Please design the middle leg of a three-phase transformer core. We build 200 a year.

It carries the alternating flux of one phase: 16.2 V per turn at 50 Hz, at no more than 1.7 T. Idle loss matters, as the transformer is energised all year.

Origin at the leg's centre:

- An upper and a lower yoke cross it, their axes 400 above and below. The windows beside the leg are 600 high. The yokes will be given the same cross-section as you choose here, and their joints cut to suit.
- The coil sits on an oval paper tube. Inside, it is 208 wide and 288 deep, with round ends of radius 104. Leave about 3 at the corners; wedges fill the flats.
- The coil is lowered over the leg before the upper yoke is laid in.

The leg stands in oil at up to 100 °C.

The flux needs 16.2 / (4.44 x 50 x 1.7) = 0.0429 m² of steel, inside an oval tube. I build the leg from grain-oriented sheet 0.27 thick. Thin sheet keeps eddy currents small, and the grain runs along the leg, with the flux.

A plain rectangle would waste the tube's round ends. Seven packets follow them, from 200 wide in the middle 108 of depth to 100 wide at the full depth of 255. Every corner stays 3 from the tube. The section is 449 cm², of which 96% is steel: 431 cm², or 1.69 T.

Each end is a point with two 45° mitres. There the flux turns into the yoke's two arms without running far across the grain. The points lie on the yokes' axes, 800 apart, and the widest sheets have straight sides 600 long, the window's height.

The strips are sheared and stacked. From sheet to sheet the mitres shift by 3, in five steps, so the joints' gaps do not line up, and the top yoke can be interleaved later.

CAD program (OpenSCAD, mm):

```openscad
// Centre limb.

$fn = 96;

WINDOW_H = 600;
PACKETS = [[200, 108], [190, 148], [180, 171], [165, 196], [150, 215], [130, 234], [100, 255]];  // width of strip, depth of stack
LIMB_W = PACKETS[0][0];
YOKE_SPAN = WINDOW_H + LIMB_W;

end = YOKE_SPAN / 2;

// Outline of a mitred strip, for half a width.
module strip(h) {
    polygon([[0, -end], [h, h - end], [h, end - h], [0, end], [-h, end - h], [-h, h - end]]);
}

// Packets of mitred strips, lying square to z.
module stacked() {
    for (packet = PACKETS)
        linear_extrude(height = packet[1], center = true)
            strip(packet[0] / 2);  // every mitre is drawn at the middle step of its lap
}

stacked();
```
